- Stores energy for a jaw crusher that spends 13 kJ a turn, almost all of it in half the turn. Wanted: at least 120 kJ at 250 rpm.
- Shaft end: 1:10 taper, 200 mm at its large inner end, 203 mm long, with a key 45 mm wide and 180 mm long that stands 10 mm out of the shaft at the taper's middle.
- A 260 mm end plate closes the outer face. A ring of 360 mm outside diameter lies against the inner face.
- Balance weights on both sides, on three M30 bolts in a straight row that passes 616 mm from the axis on the side opposite the key, at 0 and ±148 mm along it.
- Room: 1065 mm of radius. Ledges on the frame's side, just below the shaft's height, reach to 65 mm from the hub's inner face.
- It must come off on site without heat.
- 40 a year.

Energy wants mass far out, so most of the metal goes into the rim: 1500 mm outside, 75 mm deep and 275 mm wide, about 665 kg. With the web, the inertia is near 440 kg m², which stores ½ × 440 × 26.2² = 151 kJ.

Grey iron is cheap mass and easy to cast and turn. The rim runs at only 19.6 m/s, so its hoop stress is about 3 MPa. The wheel is sand cast and turned, then balanced.

A 45 mm web with six 160 mm holes joins the rim to a hub of 426 mm diameter. The hollows have 2 degrees of draft and 15 mm fillets. The rim reaches 35 mm past the hub on each side, which leaves 30 mm to the frame's ledges.

The hub is bored to the shaft's taper, and the keyway runs right through. Four M20 threads on a 228 mm circle take a puller; they lie under the end plate, out of the dirt. Once the wheel has moved 1 mm along the taper it is free.

The part in OpenSCAD (millimetres):

```openscad
// Flywheel.

$fn = 96;

WHEEL_TAPER = 1 / 10;
WHEEL_BORE = 200;
LEAD_IN = 2;
DRAFT = 2;
WHEEL_R = 750;
WHEEL_W = 275;
RIM_R = 675;
WHEEL_WEB_T = 45;
WHEEL_FILLET = 15;
HUB_R = 213;
HUB_L = 205;
WHEEL_HOLES = 6;
WHEEL_HOLE_D = 160;
WHEEL_HOLE_R = 445;
KEY_W = 45;
KEY_IN_HUB = 10.4;
KEY_SEAT_R = 95;            // the shaft's radius at the taper's middle, from which KEY_IN_HUB is measured; the key lies parallel to the axis
PULLER_R = 114;             // four threads in the hub for a puller, under the end plate
PULLER_TAP = [20, 40];      // thread diameter and depth
PULLER_PITCH = 2.5;
WEIGHT_BOLTS = [for (x = [-148, 0, 148]) [x, -616]];
WEIGHT_CLEAR = 33;          // clearance hole for M30
WHEEL_FN = 240;
eps = 0.1;

// Of the core hole under a blind thread.
function drilled_depth(depth, pitch) = depth + 3 * pitch;

// What drill and tap take out of a blind hole, from z = 0 down.
module tapped(d, depth, pitch, point = 118) {
    core = (d - pitch) / 2;
    floor_z = -drilled_depth(depth, pitch);
    rotate_extrude()
        polygon([
            [0, eps], [d / 2, eps], [d / 2, -depth], [core, -depth],
            [core, floor_z], [0, floor_z - core * tan(90 - point / 2)]
        ]);
}

// The section of the hollow between hub and rim, on the side toward +z.
module wheel_dish() {
    web = WHEEL_WEB_T / 2;
    top = WHEEL_W / 2 + 2 * WHEEL_FILLET;   // its rounded upper corners stay clear of the rim
    offset(r = WHEEL_FILLET, $fn = 48)
        offset(delta = -WHEEL_FILLET)
            polygon([
                for (z = [top, web]) [HUB_R + (HUB_L / 2 - z) * tan(DRAFT), z],
                for (z = [web, top]) [RIM_R - (WHEEL_W / 2 - z) * tan(DRAFT), z]
            ]);
}

WHEEL_MOUTH_R = (WHEEL_BORE - HUB_L * WHEEL_TAPER) / 2;     // the taper's small end
WHEEL_SEAT = [
    [WHEEL_BORE / 2 + LEAD_IN, -HUB_L / 2],
    for (depth = [HUB_L - LEAD_IN, LEAD_IN])
        [WHEEL_MOUTH_R + depth * WHEEL_TAPER / 2, HUB_L / 2 - depth],
    [WHEEL_MOUTH_R + LEAD_IN, HUB_L / 2]
];
WHEEL_TREAD = [[WHEEL_R - LEAD_IN, WHEEL_W / 2], [WHEEL_R, WHEEL_W / 2 - LEAD_IN]];

// Hub, web and rim between the bore's outline and the tread's.
module wheel_body() {
    rotate_extrude($fn = WHEEL_FN)
        difference() {
            polygon(concat(
                WHEEL_SEAT,
                [[WHEEL_HOLE_R, HUB_L / 2], [WHEEL_HOLE_R, WHEEL_W / 2]],
                WHEEL_TREAD,
                [for (i = [1, 0]) [WHEEL_TREAD[i][0], -WHEEL_TREAD[i][1]]],
                [[WHEEL_HOLE_R, -WHEEL_W / 2], [WHEEL_HOLE_R, -HUB_L / 2]]
            ));
            wheel_dish();
            mirror([0, 1]) wheel_dish();
        }
}

// Along z, its outer face toward +z and its keyway toward +y. Drawn 1 along its taper, it is free of the shaft.
module flywheel() {
    difference() {
        wheel_body();

        for (k = [0 : 3])
            rotate([0, 0, 45 + k * 90])
                translate([PULLER_R, 0, HUB_L / 2])
                    tapped(PULLER_TAP[0], PULLER_TAP[1], PULLER_PITCH);

        for (k = [0 : WHEEL_HOLES - 1])
            rotate([0, 0, k * 360 / WHEEL_HOLES])
                translate([WHEEL_HOLE_R, 0, 0])
                    cylinder(d = WHEEL_HOLE_D, h = WHEEL_W, center = true);

        translate([-KEY_W / 2, 0, -HUB_L / 2 - eps])
            cube([KEY_W, KEY_SEAT_R + KEY_IN_HUB, HUB_L + 2 * eps]);

        for (p = WEIGHT_BOLTS)
            translate(p)
                cylinder(d = WEIGHT_CLEAR, h = WHEEL_W, center = true);
    }
}

flywheel();
```
